Spray at 15 to 80 °C, with dilute acids and ammonia, must be kept off the bolted joint between a steel hub and a thick plastic cage that spin at up to 1,200 rpm, and this cover closes it. Heights count from the hub's flange: the hub offers an M60 × 1.5 thread from 3 to 14 mm and a ground 34 mm land from 14 to 34 mm; eight screw heads, 16 mm across on a 120 mm circle, stand 8.25 mm high; the cage surrounds all this with a 152 mm bore that ends at 16 mm, its last 3 mm flared. A fixed bowl seal, 4 mm wide, runs on a 48 mm diameter centred at 22.7 mm, cold rinses follow hot steps, the cover must come off for new seals, and the yearly need is 60.

PVDF stands the chemicals, and 60 covers a year are turned from rod, with the thread and both seal grooves cut in one chucking.

Two O-rings do the sealing. One, of 2.5 mm cord, sits inside the lip on the 34 mm land. The other runs in the 152 mm bore on a 146 mm groove floor, which leaves 3 mm for a 4 mm cord, a squeeze of 25%. The thin cover shrinks first in a cold rinse and opens that gap, and a thick cord loses less of its squeeze.

To keep this ring below the flare, the rim reaches down as a skirt to 5 mm above the flange. The skirt clears the screw heads by 1.5 mm at the side, and the recess clears their tops by 0.75 mm.

The 48 mm lip runs from 20 to 26 mm, under the whole bowl seal. Two 8 mm notches for a pin spanner open outward, so they spin dry.

The part in build123d (millimetres):

```python
"""Hub cover."""

from build123d import *

SOCKET_D = 152
LAND_D = 34
NECK_D = 60
BREAK = 0.3
LIP_D, LIP_H, LIP_BORE = 48, 26, LAND_D + 0.2  # runs in the bowl's rear seal
COVER_D, COVER_Z, COVER_H = SOCKET_D - 0.3, 9, 7
SKIRT_BORE, SKIRT_Z = 139, 5  # the rim reaches down round the screws' heads, to set its O-ring deep in the socket
SLEEVE_D, SLEEVE_H = 80, 20
RUNOUT_D, RUNOUT_Z = 60.5, 12  # relief at the end of its thread
NOTCHES, NOTCH_W, NOTCH_DEPTH = 2, 8, 6  # for a two-pin face spanner, open outward so that they spin dry
HUB_SEAL_CORD, HUB_SEAL_GROOVE = 2.5, 3.4
HUB_SEAL_ROOT = 37.7
HUB_SEAL_Z = 22.8
COVER_SEAL_CORD, COVER_SEAL_GROOVE = 4, 5.4  # stays tight while a cold rinse shrinks the cover in the hot cage
COVER_SEAL_ROOT = 146
COVER_SEAL_Z = 9.5
THREAD_RELIEF = 3
ON_BASE = (Align.CENTER, Align.CENTER, Align.MIN)

with BuildPart() as cover:
    with BuildSketch(Plane.XZ) as section:
        for d, z, h in ((LIP_D, 0, LIP_H), (SLEEVE_D, 0, SLEEVE_H), (COVER_D, SKIRT_Z, COVER_Z + COVER_H - SKIRT_Z)):
            with Locations((0, z)):
                Rectangle(d / 2, h, align=Align.MIN)
            chamfer(section.vertices().group_by(Axis.X)[-1], BREAK)
        with Locations((SLEEVE_D / 2, 0)):
            Rectangle((SKIRT_BORE - SLEEVE_D) / 2, COVER_Z, align=Align.MIN, mode=Mode.SUBTRACT)
        with Locations((COVER_SEAL_ROOT / 2, COVER_SEAL_Z)):
            Rectangle(COVER_SEAL_CORD, COVER_SEAL_GROOVE, align=(Align.MIN, Align.CENTER), mode=Mode.SUBTRACT)
        with Locations((HUB_SEAL_ROOT / 2, HUB_SEAL_Z)):
            Rectangle(HUB_SEAL_CORD, HUB_SEAL_GROOVE, align=(Align.MAX, Align.CENTER), mode=Mode.SUBTRACT)
    revolve(axis=Axis.Z)
    Hole(LIP_BORE / 2)
    Cylinder(NECK_D / 2, RUNOUT_Z, align=ON_BASE, mode=Mode.SUBTRACT)
    with Locations((0, 0, RUNOUT_Z)):
        Cylinder(RUNOUT_D / 2, THREAD_RELIEF, align=ON_BASE, mode=Mode.SUBTRACT)
    with BuildSketch(Plane.XY.offset(COVER_Z + COVER_H)), PolarLocations(SLEEVE_D / 2, NOTCHES):
        SlotOverall(2 * NOTCH_DEPTH, NOTCH_W)
    extrude(amount=SLEEVE_H, mode=Mode.SUBTRACT)

result = cover.part
```
